In a servo motor's encoder, this piece holds a glass code disc and a ring magnet on the end of the shaft. z = 0 is the shaft's end, with z positive toward the sensor board.

- Shaft: 1:10 taper, 10 mm across at its end, free for 5 mm; M3 thread in the centre; a slot for a 2 mm pin, 3.8 off the axis.
- Disc: 44 × 18 × 1, upper face at z = 6, its tracks to be centred to 0.005. They are at radius 19.
- Magnet: 12 × 6 × 2, magnetised across, upper face at z = 5. Its field must reach the board undisturbed.
- The board's underside is at z = 8.5; the fixed base behind is at z = −6.
- 3,000 r/min, up to about 105 °C. The glass must not be strained by heat.
- 20,000 a year.

Any play on the shaft would become an angle error, so the carrier has a tapered socket. The socket's floor stops 0.5 mm short of the shaft's end, so the central M3 screw always draws the taper tight. A pressed-in 2 mm pin sets the angle.

Aluminium 6061 is light and does not divert the magnet's field. The screw and the pin, which lie in and under the magnet, are of austenitic stainless steel for the same reason. The piece is round throughout apart from the pin's hole, so it is turned: the taper first, then the disc's seat true to it.

The disc's bore has 0.1 mm a side round a 17.8 mm boss. That is the room to centre its tracks optically, since the bore need not be true to them.

Warm aluminium outgrows glass. The disc therefore lies dry on a 25 mm land, and outside it the 32 mm plate drops by 0.2 mm to leave a gap for an elastic bond. The magnet sits in a 12.1 mm pocket, and the screw's head stands inside the magnet's bore.

The model, in CadQuery:

```python
"""Disc carrier. z = 0 is level with the shaft's end; +z points to the board."""

import cadquery as cq

CLEAR = {3: 3.4, 4: 4.5, 5: 5.5}
GLUE = 0.05
STUB_D, STUB_TAPER = 11, 1 / 10  # at its shoulder; the taper centres the disc carrier without play
STUB_Z, SHAFT_END_Z = -136, -146  # the taper's shoulder and end, from the motor's mounting face; they count the opposite way to this part's z
CARRIER_SOCKET, CARRIER_FLOOR, CARRIER_HUB_D, CARRIER_D, CARRIER_PLATE = 5, 3, 16, 32, 2
CARRIER_DRAW = 0.5  # between the floor and the shaft's end, so that the screw draws the taper tight
PIN_D = 2
PIN_R = 3.8
PIN_HOLE = PIN_D - 0.02
DISC_BORE = 18
DISC_T = 1
DISC_FLOAT = 0.1  # room round the boss to centre the tracks, optically, to 0.005
DISC_LAND_D, DISC_BOND = 25, 0.2  # the glass lies dry on this land; the gap outside it takes an elastic bond, as the carrier outgrows the glass
RING_MAGNET = (12, 6, 2)  # sunk in its pocket, so that the board's magnetic sensors lie beyond the reversed field over its bore


def stub_radius(z):
    return (STUB_D - STUB_TAPER * (STUB_Z - z)) / 2


DISC_SEAT = CARRIER_FLOOR + CARRIER_PLATE
CARRIER_TOP = DISC_SEAT + DISC_T
CARRIER_SEAT = [(stub_radius(SHAFT_END_Z + CARRIER_SOCKET) + 0.3, -CARRIER_SOCKET), *[(stub_radius(SHAFT_END_Z - z), z) for z in (0.3 - CARRIER_SOCKET, CARRIER_DRAW)]]
CARRIER_BOSS_D = DISC_BORE - 2 * DISC_FLOAT
BOND_FLOOR = DISC_SEAT - DISC_BOND

pocket, boss = RING_MAGNET[0] / 2 + GLUE, CARRIER_BOSS_D / 2
part = (
    cq.Workplane("XZ")
    .polyline([(CLEAR[3] / 2, CARRIER_DRAW), *CARRIER_SEAT[::-1], (CARRIER_HUB_D / 2, -CARRIER_SOCKET), (CARRIER_HUB_D / 2, CARRIER_FLOOR),
               (CARRIER_D / 2, CARRIER_FLOOR), (CARRIER_D / 2, BOND_FLOOR), (DISC_LAND_D / 2, BOND_FLOOR), (DISC_LAND_D / 2, DISC_SEAT),
               (boss, DISC_SEAT), (boss, CARRIER_TOP - 0.3), (boss - 0.3, CARRIER_TOP),
               (pocket + 0.3, CARRIER_TOP), (pocket, CARRIER_TOP - 0.3), (pocket, CARRIER_FLOOR), (CLEAR[3] / 2, CARRIER_FLOOR)])
    .close()
    .revolve(360, (0, 0, 0), (0, 1, 0))
)
pin_hole = cq.Workplane("XY").center(0, -PIN_R).circle(PIN_HOLE / 2).extrude(CARRIER_FLOOR)

result = part.cut(pin_hole)
```
